A drone's landing leg swings up on this part, which hangs under the hub and also houses the leg's drive. Take the pivot as datum, with x outboard.

- **Hub:** a flat face 23.5 mm up, centred at x = -94.2. M3 threads lie 13.5 mm along and 17 mm across from that centre, and two 3 mm pins, 17 mm to each side, stand out 4 mm.
- **Leg head:** 26 mm wide over its bushes, plus 0.7 mm for a spring washer, on a 6 x 40 mm pin.
- **Drive:** a 16 x 58 mm gear motor, its face at x = -25, with an M4 screw 14 mm above the pivot. The face has a 6 mm boss and two M2 threads, 5.5 mm above and below the screw's axis. A cross nut 8.94 mm thick and 39.4 long travels from x = -9.8 to 21.3. A 65 x 14 mm switch board watches one end of it, held by two M2 screws at x = -24 and 33, 14 mm above the pivot.

A landing puts 450 N up into the nut at its outboard end. One on a single corner adds a 49 N m twist about x. The build needs 120 a year.

The twist sizes this part. An open channel would be soft against 49 N m, so the neck is a closed tube, 20 mm wide and 19.5 high, bored 16.5 mm for the motor. At its thinnest wall, 1.25 mm, the shear is about 49,000/(2 × 254 × 1.25) = 77 MPa. That suits 7075, milled from solid.

Outboard, the part widens to 40 mm with a pocket for the leg head. The pocket leaves cheeks of 7 and 6.3 mm. Each cheek has a 9 mm slot that guides the nut, and the slot's ends are the hard stops. The 450 N lands on the slots' upper edges, under 8 mm of metal.

A 3 mm wall carries the motor's face. Holes through the outer tie line up with its two screws, so a straight key reaches them above and below the nut. The hub flange is 7 mm thick, with four clearance holes and two pin holes. An M3 set screw from below locks the pivot pin.

The part in OpenSCAD (millimetres):

```openscad
/* Leg bracket. Pinned and bolted under the hub. Its origin is the leg's pivot.
   Its neck is a closed tube round the motor, for the twist of a landing on one foot. */

$fn = 96;
eps = 0.01;

ARM_Z = 548;
CLEAR_2 = 2.4;
CLEAR_3 = 3.4;
PIN_D = 3;  // ISO 8752 spring pins, in drilled holes
WAVE_GAP = 0.7;
LEAD_IN = 0.5;
PLATE_T = 2;
CLAMP_R = 142;
CLAMP_L = 36;
CLAMP_W = 40;
CLAMP_H = 32;
CLAMP_BOLT_Y = 17;
CLAMP_BOLTS = [for (x = [-13.5, 13.5], y = [-CLAMP_BOLT_Y, CLAMP_BOLT_Y]) [x, y]];
CLAMP_PINS = [[0, -CLAMP_BOLT_Y], [0, CLAMP_BOLT_Y]];  // they locate this part
LOWER_Z = ARM_Z - CLAMP_H / 2 - PLATE_T;
TRACK = 600;
FOOT_D = 36;
LEAN = 10;
KNEE_Z = 506.5;
LEG_OFFSET = 22;  // the pivot lies outboard of the leg's axis
RETRACT = 80;
LEG_L = (KNEE_Z - LEG_OFFSET * sin(LEAN) - FOOT_D / 2) / cos(LEAN);
KNEE_X = TRACK / 2 + LEG_OFFSET * cos(LEAN) - LEG_L * sin(LEAN);
KNEE_BORE = 6.02;
KNEE_BUSH = [8, 8, 12, 1];
KNUCKLE_R = 7.5;
KNUCKLE_SLOPE = 35;
TRUNNION_W = 24;
HORN_R = 20;
LINK_L = 16.5;
NUT_SLOT = 9;
NUT_RISE = 14;
OVERRUN = 1.5;
LIMIT_X = 4.5;
LIMIT_HOLES = [[-28.5, 0], [28.5, 0]];
// from the pivot: heights, the motor's wall, the tie
BRACKET_Z = [4, 26.5];
BRACKET_WALL = [-25, -22];
BRACKET_END = [33, 37];
BRACKET_NECK = 20;
BRACKET_FLANGE = 7;
FORK_FROM = -29;
SET_SCREW_Y = -16.5;
FORK = [-TRUNNION_W / 2 - KNEE_BUSH[3], TRUNNION_W / 2 + KNEE_BUSH[3] + WAVE_GAP];
GEAR_MOTOR = [16, 58];
GEAR_BOSS = 6;
GEAR_HOLES = 11;
KEY_HOLE = PIN_D + 0.1;

// The point at that radius and angle.
function polar(radius, angle) = radius * [cos(angle), sin(angle)];

// The arc that rounds corner b, between its neighbours a and c.
function fillet(a, b, c, r, steps = 24) =
    let (
        u = (a - b) / norm(a - b),
        v = (c - b) / norm(c - b),
        half = acos(u * v) / 2,
        centre = b + (u + v) / norm(u + v) * r / sin(half),
        from = b + u * r / tan(half) - centre,
        start = atan2(from[1], from[0]),
        sweep = sign(cross(v, u)) * (180 - 2 * half)
    )
    [for (i = [0:steps]) centre + polar(r, start + sweep * i / steps)];

module on_xz() { rotate([90, 0, 0]) children(); }

module on_yz() { rotate([90, 0, 90]) children(); }

// Round cutters, from z0 to z1.
module holes(d, z0, z1, at = [[0, 0]]) {
    for (p = at)
        translate([p[0], p[1], z0]) cylinder(d = d, h = z1 - z0);
}

// A 45 degree chamfer on the mouth of a hole that opens at z toward way (1 or -1).
module lead_in(d, z, way, at = [[0, 0]], size = LEAD_IN) {
    for (p = at)
        translate([p[0], p[1], z])
            rotate([90 - 90 * way, 0, 0])
                translate([0, 0, -size - eps])
                    cylinder(r1 = d / 2 - eps, r2 = d / 2 + size + eps, h = size + 2 * eps);
}

HORN_DOWN = asin((NUT_RISE - LINK_L) / HORN_R);
NUT_DOWN = polar(HORN_R, HORN_DOWN)[0];
HORN_UP = polar(HORN_R, HORN_DOWN + RETRACT);
NUT_UP = HORN_UP[0] - sqrt(pow(LINK_L, 2) - pow(NUT_RISE - HORN_UP[1], 2));
BRACKET_ROOT = [CLAMP_R - CLAMP_L / 2 - KNEE_X, CLAMP_R + CLAMP_L / 2 - KNEE_X];
BRACKET_SEAT = LOWER_Z - KNEE_Z;
BRACKET_BOLTS = [for (p = CLAMP_BOLTS) [CLAMP_R + p[0] - KNEE_X, p[1]]];
BRACKET_PINS = [for (p = CLAMP_PINS) [CLAMP_R + p[0] - KNEE_X, p[1]]];
GEAR_BOLTS = [[0, NUT_RISE + GEAR_HOLES / 2], [0, NUT_RISE - GEAR_HOLES / 2]];  // a straight key passes over and under the nut
LIMIT_BOLTS = [for (p = LIMIT_HOLES) [LIMIT_X + p[0], NUT_RISE + p[1]]];
POCKET_R = 4.1;
BOSS_BORE = GEAR_BOSS + 0.2;
MOTOR_BORE = GEAR_MOTOR[0] + 0.5;

module bracket_outline() {
    low = BRACKET_Z[0];
    high = BRACKET_Z[1];
    root = BRACKET_ROOT[0];
    end = BRACKET_END[1];
    inboard = KNUCKLE_SLOPE;
    outboard = atan2(low, end) + asin(KNUCKLE_R / norm([end, low]));
    apex = polar(KNUCKLE_R / cos((inboard + outboard) / 2), (outboard - inboard) / 2 - 90);
    spread = (KNUCKLE_R + low * cos(inboard)) / sin(inboard);
    neck = [-spread, low];
    top = [FORK_FROM + 10, high];
    step = [FORK_FROM + 2, BRACKET_SEAT];
    polygon(concat(
        [[root, low]],
        fillet([root, low], neck, apex, 8.5),
        fillet(neck, apex, [end, low], KNUCKLE_R),
        [[end, low], [end, high]],
        fillet([end, high], top, step, 8.5),
        fillet(top, step, [root, BRACKET_SEAT], 8.5),
        [[root, BRACKET_SEAT]]
    ));
}

module nut_slot() {
    hull()
        for (x = [NUT_UP, NUT_DOWN + OVERRUN])
            translate([x, NUT_RISE]) circle(d = NUT_SLOT);
}

module fork_pocket() {
    offset(r = POCKET_R)
        translate([BRACKET_WALL[1] + POCKET_R, FORK[0] + POCKET_R])
            square([BRACKET_END[0] - BRACKET_WALL[1] - 2 * POCKET_R, FORK[1] - FORK[0] - 2 * POCKET_R]);
}

// What is cut away beside the neck and under the flange.
module neck_side() {
    high = BRACKET_Z[1];
    under = BRACKET_SEAT - BRACKET_FLANGE;
    polygon([
        [BRACKET_ROOT[0] - eps, 0], [FORK_FROM, 0], [FORK_FROM, high],
        [BRACKET_ROOT[1], high], [BRACKET_ROOT[1], under], [BRACKET_ROOT[0] - eps, under]
    ]);
}

module bracket() {
    high = BRACKET_Z[1];
    difference() {
        on_xz() linear_extrude(height = CLAMP_W, center = true)
            difference() {
                bracket_outline();
                nut_slot();
                circle(d = KNEE_BORE);
            }
        for (way = [-1, 1])
            on_xz() {
                translate([0, 0, way * (BRACKET_NECK + CLAMP_W) / 2])
                    linear_extrude(height = CLAMP_W, center = true) neck_side();
                lead_in(KNEE_BORE, way * CLAMP_W / 2, way);
            }
        linear_extrude(height = 2 * (high + eps), center = true) fork_pocket();
        on_yz() {
            holes(MOTOR_BORE, BRACKET_ROOT[0] - eps, BRACKET_WALL[0], [[0, NUT_RISE]]);
            lead_in(MOTOR_BORE, BRACKET_ROOT[0], -1, [[0, NUT_RISE]]);
            holes(BOSS_BORE, BRACKET_WALL[0] - eps, BRACKET_END[1] + eps, [[0, NUT_RISE]]);
            holes(CLEAR_2, BRACKET_WALL[0] - eps, BRACKET_END[1] + eps, GEAR_BOLTS);
        }
        holes(3, -KNUCKLE_R - eps, 0, [[0, SET_SCREW_Y]]);
        holes(CLEAR_3, 0, high, BRACKET_BOLTS);
        holes(KEY_HOLE, 0, high, BRACKET_PINS);
        on_xz() {
            holes(2, CLAMP_W / 2 - 5.5, CLAMP_W, LIMIT_BOLTS);
            holes(1.6, CLAMP_W / 2 - 6.5, CLAMP_W, LIMIT_BOLTS);
        }
    }
}

bracket();
```
